Carries the air valve and the junction box on a robot's gripper. Datum: the middle of the part; the tool's turning axis lies at (0, 282).
- Two beams below, 40 wide, at x = ±200, with M8 threads at y = -14 and 32.
- Valve block: 150 x 70 x 90, 1.1 kg, hangs underneath at x = 95, y = 0; M6 threads at x = 33 and 157, y = -22. Air inlet at (113, -8) and cable at (59, -12), both on its top, 14 across.
- Junction box: 140 x 80, on top at x = -100; two M4 screws from inside it at x = -148 and -52, y = 26.
- Room: the turning gripper must stay within 390 of the tool's axis.
- Quick starts and stops; every gram counts against payload.
- 100 a year.

One flat plate can hold the valve below and the box above, so I use 6 mm aluminium 6061, laser-cut and anodised. The loads are a kilogram or two; 6 mm is there for the M4 threads that hold the box, and it weighs about 0.6 kg.

The plate is 440 x 96 mm and ends flush with the beams' outer edges. Its far corners would lie 397 mm from the turning axis, outside the permitted 390. Cutting 22 mm off each brings them to 385.

The valve's inlet and cable come out of its top, right under the plate. A window 80 x 30 mm with round ends uncovers both, so hose and cable can be fitted with the valve in place.

Clearance holes take four M8 screws into the beams and two M6 into the valve. The box's two holes are tapped in the plate itself, which saves loose nuts.

The part in build123d (millimetres):

```python
"""Valve tray."""

from build123d import *

CLEAR = {3: 3.4, 4: 4.5, 5: 5.5, 6: 6.6, 8: 9, 10: 11, 12: 13.5, 16: 17.5, 20: 22}


def grid(xs, ys):
    return [(x, y) for x in xs for y in ys]


def both(*values):
    return [side * v for v in values for side in (-1, 1)]


LONG_X = 200
TRAY = (440, 96)
TRAY_T = 6
TRAY_CORNER = 22
TRAY_SCREWS = grid(both(LONG_X), (-14, 32))
VALVES_X = 95
VALVE_SCREWS = grid(both(62), [-22])
BOX_X = -100
BOX_SCREWS = grid(both(48), [26])
LOW = (Align.CENTER, Align.CENTER, Align.MIN)
HIGH = (Align.CENTER, Align.CENTER, Align.MAX)
CUT = Mode.SUBTRACT


def top(z):
    return Plane.XY.offset(z)


def holes(plane, points, d, depth):
    """Holes that go into the piece against the plane's normal; along it if depth is negative."""
    with Locations(plane), Locations(*points):
        Cylinder(d / 2, abs(depth), align=HIGH if depth > 0 else LOW, mode=CUT)


def outline(points, radius=0, plane=Plane.XY):
    """A closed outline, its corners rounded."""
    if sum(a[0] * b[1] - a[1] * b[0] for a, b in zip(points, points[1:] + points[:1])) < 0:
        points = points[::-1]
    with BuildSketch(plane) as sketch:
        Polygon(*points, align=None)
        if radius:
            fillet(sketch.vertices(), radius)
    return sketch.sketch


def span(x, y, radius=0, plane=Plane.XY):
    """A rectangle between two x and two y."""
    return outline([(x[0], y[0]), (x[1], y[0]), (x[1], y[1]), (x[0], y[1])], radius, plane)


def panel(size, radius=0, at=(0, 0), plane=Plane.XY):
    return span([at[0] + v for v in both(size[0] / 2)], [at[1] + v for v in both(size[1] / 2)], radius, plane)


x, y = (size / 2 for size in TRAY)
with BuildPart() as tray:
    extrude(outline([(x, y), (-x, y), (-x, TRAY_CORNER - y), (TRAY_CORNER - x, -y), (x - TRAY_CORNER, -y), (x, TRAY_CORNER - y)], 8), TRAY_T)
    face = top(TRAY_T)
    holes(face, TRAY_SCREWS, CLEAR[8], TRAY_T)
    holes(face, [(VALVES_X + x, y) for x, y in VALVE_SCREWS], CLEAR[6], TRAY_T)
    extrude(panel((80, 30), 14, (VALVES_X - 10, -10)), TRAY_T, mode=CUT)  # over the valve's air inlet and lead
    holes(face, [(BOX_X + x, y) for x, y in BOX_SCREWS], 4, TRAY_T)

result = tray.part
```
